- Guides four 8 mm balls that grip the pull stud of a tool holder in a plastic tool pot.
- Datum: the ring's axis and the shoulder in the pot that its front end meets.
- Pot's socket: 25.65 across at the shoulder, widening to 26.0 at 20 mm behind it, where a circlip sits. The shoulder's opening is 22.
- A lug on the shoulder, 2.9 wide and 2 high, starts 11.5 from the axis, in line with one ball.
- Balls: 90° apart, 10 behind the shoulder. With no stud they must stop with a 10.4 circle between them.
- Springs, 7.7 across, push each ball inward with 26 to 50 N.
- The stud enters from the front; its knob is 15 across and may arrive off centre.
- Up to 300 N along the axis, shared by the balls, for a million tool changes.
- Greased, in coolant mist. 60,000 needed yearly.

Each ball slides in its hole under up to 300 / 4 = 75 N, a million times, so the ring is 42CrMo4, hardened and tempered. It is round, so it is turned from bar, then cross drilled and milled.

The outside tapers from 25.9 to 25.55 mm, which keeps 0.1 mm of play along the whole socket. The bore is 15.4 mm, just over the knob, and a cone of 30 degrees a side opens it to 20 mm at the front to catch a stud that is off centre.

The ball holes are 8.2 mm and end in cones of 20 degrees a side. These stop the balls at the 10.4 mm circle and still let them retreat flush with the bore.

A notch 3 mm wide and 4 deep drops over the lug and sets the holes in line with the springs. It is deeper than the lug is high, so the ring rests on the shoulder and not on the lug.

The part in CadQuery (millimetres):

```python
"""Ball ring. Tapered outside like its socket; the lead-in end is up.

The origin is on the axis in the balls' plane, 10 below the end that meets the shoulder.
"""

from math import radians, sin, tan
import cadquery as cq

SLIDE_DRAFT = 0.5
WALL = 3
BALL_D, BALL_COUNT, FIRST_BALL, BALL_CIRCLE = 8, 4, 45, 10.4  # the circle that the balls leave round the stud's neck of 10
BALL_HOLE, SEAT_ANGLE = 8.2, 20  # each hole ends in a cone that stops its ball; all four are packed with lithium grease
SOCKET_D, RING_PLAY, RING_BORE, RING_L, RING_CHAMFER = 26, 0.1, 15.4, 20, 0.3
LEAD_D, LEAD_ANGLE = 20, 30  # cone that guides the stud in
NOTCH_W, NOTCH_L, NOTCH_R = 3, 4, 11.2
BALL_ANGLES = [FIRST_BALL + k * 360 / BALL_COUNT for k in range(BALL_COUNT)]
BALL_R = (BALL_CIRCLE + BALL_D) / 2  # the ball's centre, at rest on its seat
SEAT_APEX = BALL_R - BALL_D / 2 / sin(radians(SEAT_ANGLE))
SEAT_R = SEAT_APEX + BALL_HOLE / 2 / tan(radians(SEAT_ANGLE))
LEAD_L = (LEAD_D - RING_BORE) / 2 / tan(radians(LEAD_ANGLE))
RING_D = SOCKET_D - RING_PLAY
RING_NOSE_D = RING_D - 2 * RING_L * tan(radians(SLIDE_DRAFT))

bore, end = RING_BORE / 2, RING_L / 2
seat = (
    cq.Workplane("XY")
    .polyline([(SEAT_APEX, 0), (SEAT_R, BALL_HOLE / 2), (RING_D, BALL_HOLE / 2), (RING_D, 0)])
    .close()
    .revolve(360, (0, 0, 0), (1, 0, 0))
)
ring = (
    cq.Workplane("XZ")
    .polyline([(bore, -end), (RING_D / 2, -end), (RING_NOSE_D / 2, end), (LEAD_D / 2, end), (bore, end - LEAD_L)])
    .close()
    .revolve(360, (0, 0, 0), (0, 1, 0))
    .faces("<Z").edges().chamfer(RING_CHAMFER)
    .faces(">Z").edges(cq.selectors.RadiusNthSelector(-1)).chamfer(RING_CHAMFER)
)
for angle in BALL_ANGLES:
    ring = ring.cut(seat.rotate((0, 0, 0), (0, 0, 1), angle - FIRST_BALL))
notch = cq.Workplane("YZ", origin=(NOTCH_R, 0, end)).slot2D(2 * NOTCH_L, NOTCH_W, 90).extrude(WALL)

result = ring.cut(notch)
```
